The shaft of a 100 W servo motor carries a magnet rotor, a resolver rotor and one half of a clamping coupling. It turns at up to 3,600 rpm and gives 0.95 N m at its peak, in both directions.

Positions from the resolver end, in mm:
- resolver rotor, bore 6: 0 to 8, bonded;
- rear bearing, 10 x 19 x 5: 11.5 to 16.5;
- magnet rotor, bore 12: 19.5 to 41.5, bonded, with a 4 x 4 x 12 key at its middle;
- front bearing, the same size: 44.5 to 49.5;
- coupling, bore 8: 51.5 to 59. It is pushed on until it stops.

A wave washer loads the bearings lightly towards the front. The air gap is only 0.3 mm, so rotor and bearings must run true to each other. Build 1,500 a year.

Everything on it is round and must share one axis. I turn the shaft from quenched and tempered 42CrMo4, cut the keyseat, then grind all seats in one holding, which protects the 0.3 mm air gap. That holding is between centres. Nearly the whole length is seats, so a shaft with flat ends would have to be gripped on one seat to grind the others, and the error between two holdings would come out of the gap. Each end therefore has a 60° centre hole, 1.6 mm with a 3.35 mm mouth and 3.5 mm deep, which leaves a flat rim of 1 mm even on the 6 mm end.

The diameters rise from both ends to a 15 mm collar, so each part slides on from its own side and stops at a shoulder. The magnet rotor meets the collar at 41.5 mm. The bearings meet the ends of the 12 mm steps at 16.5 and 44.5, and the coupling meets the end of the front journal at 51.5.

Bearing journals are 10.005 mm for a light press. The two bonded seats are 0.02 mm under their bores to leave a film of adhesive, and the coupling end is 7.99 mm. The keyseat is 2.5 mm deep.

The weakest section that carries the torque is the 8 mm end: 16 x 950/(π x 8³) = 9.5 MPa. Stiffness and the bought parts' bores set the sizes, not strength.

The model, in FreeCAD:

```python
"""Motor shaft."""

import FreeCAD as App
import Part
from FreeCAD import Vector

EDGE = 0.3
BEARING_FIT, HUB_FIT = 0.005, -0.01  # shafts k5 and g6
SLIP = 0.02  # play of a seat that is pushed together or bonded
HOUSING_X = 63
JOURNAL_D = 10
STUB_D = 8
FRONT_L, CASE_L, REAR_L = 10, 18, 14
FRONT_X = HOUSING_X - FRONT_L
CASE_X = FRONT_X - CASE_L
REAR_X = CASE_X - REAR_L
STATOR_SPIGOT = 2
STATOR_L = CASE_L + 2 * STATOR_SPIGOT
BEARING_BOSS_DEPTH = 5
ROTOR_BORE = 12
ROTOR_L = STATOR_L
ROTOR_X = CASE_X - STATOR_SPIGOT
KEY_W = 4
KEY_L = 12
KEYSEAT = 2.5
KEY_X = ROTOR_X + ROTOR_L / 2
MOTOR_BEARING_W = 5
FRONT_BEARING_X = FRONT_X + BEARING_BOSS_DEPTH
REAR_BEARING_X = CASE_X - BEARING_BOSS_DEPTH - MOTOR_BEARING_W
CUP_L = 13
RESOLVER_SEAT_L = 13.5
CUP_X = REAR_X - CUP_L
RESOLVER_L = 8
RESOLVER_BORE = 6
RESOLVER_END = CUP_X + RESOLVER_SEAT_L
RESOLVER_X = RESOLVER_END - RESOLVER_L
SHAFT_X, SHAFT_COLLAR_D, SHAFT_COLLAR_L = RESOLVER_X, 15, 2
COUPLING_X = 65
HUB_L = 7.5
SHAFT_END = COUPLING_X + HUB_L
CENTRE_D, CENTRE_MOUTH_D, CENTRE_DEPTH = 1.6, 3.35, 3.5  # 60° centre holes: all seats are ground between them in one holding


def outline(corners):
    """A closed outline through corners (u, v), in the XZ plane."""
    points = [Vector(u, 0, v) for u, v in corners]
    return Part.Face(Part.makePolygon(points + points[:1]))


def stepped(steps, start, edge):
    """The profile of a shaft from steps (diameter, end), each outer corner chamfered by edge."""
    points, before = [(0, start)], 0
    for (d, end), (after, _) in zip(steps, [*steps[1:], (0, 0)]):
        r = d / 2
        points += [(r - edge, start), (r, start + edge)] if d - before > 3 * edge else [(r, start)]
        points += [(r, end - edge), (r - edge, end)] if d - after > 3 * edge else [(r, end)]
        start, before = end, d
    return points + [(0, start)]


def shaft_steps():
    """Diameter and end of each step: resolver, rear journal, rotor seat, collar, shoulder, front journal, coupling end."""
    steps = [(RESOLVER_BORE - SLIP, RESOLVER_END), (JOURNAL_D + BEARING_FIT, REAR_BEARING_X + MOTOR_BEARING_W), (ROTOR_BORE - SLIP, ROTOR_X + ROTOR_L),
             (SHAFT_COLLAR_D, ROTOR_X + ROTOR_L + SHAFT_COLLAR_L), (ROTOR_BORE, FRONT_BEARING_X), (JOURNAL_D + BEARING_FIT, COUPLING_X),
             (STUB_D + HUB_FIT, SHAFT_END)]
    return [(d, x - SHAFT_X) for d, x in steps]


def make_key():
    """It lies in the rotor seat, on the shaft's -x side; z = 0 is its middle."""
    x, r = KEYSEAT - ROTOR_BORE / 2, KEY_W / 2
    z = KEY_L / 2 - r
    a, b, c, d = Vector(x, -r, -z), Vector(x, -r, z), Vector(x, r, z), Vector(x, r, -z)
    slot = Part.Wire([
        Part.LineSegment(a, b).toShape(),
        Part.Arc(b, Vector(x, 0, KEY_L / 2), c).toShape(),
        Part.LineSegment(c, d).toShape(),
        Part.Arc(d, Vector(x, 0, -KEY_L / 2), a).toShape(),
    ])
    return Part.Face(slot).extrude(Vector(-KEY_W, 0, 0))


def make_centre_hole():
    """z = 0 is the shaft's end face; a 60° cone leads to a pilot hole with a 120° point."""
    mouth, pilot, slope = CENTRE_MOUTH_D / 2, CENTRE_D / 2, 3 ** 0.5
    profile = outline([(0, 0), (mouth, 0), (pilot, (mouth - pilot) * slope), (pilot, CENTRE_DEPTH - pilot / slope), (0, CENTRE_DEPTH)])
    return profile.revolve(Vector(0, 0, 0), Vector(0, 0, 1), 360)


shaft = outline(stepped(shaft_steps(), 0, EDGE)).revolve(Vector(0, 0, 0), Vector(0, 0, 1), 360)
shaft = shaft.cut(make_key().translated(Vector(0, 0, KEY_X - SHAFT_X)))
shaft = shaft.cut(make_centre_hole())
end_hole = make_centre_hole().rotated(Vector(0, 0, 0), Vector(1, 0, 0), 180)
shaft = shaft.cut(end_hole.translated(Vector(0, 0, SHAFT_END - SHAFT_X)))

result = shaft
Part.show(result)
```
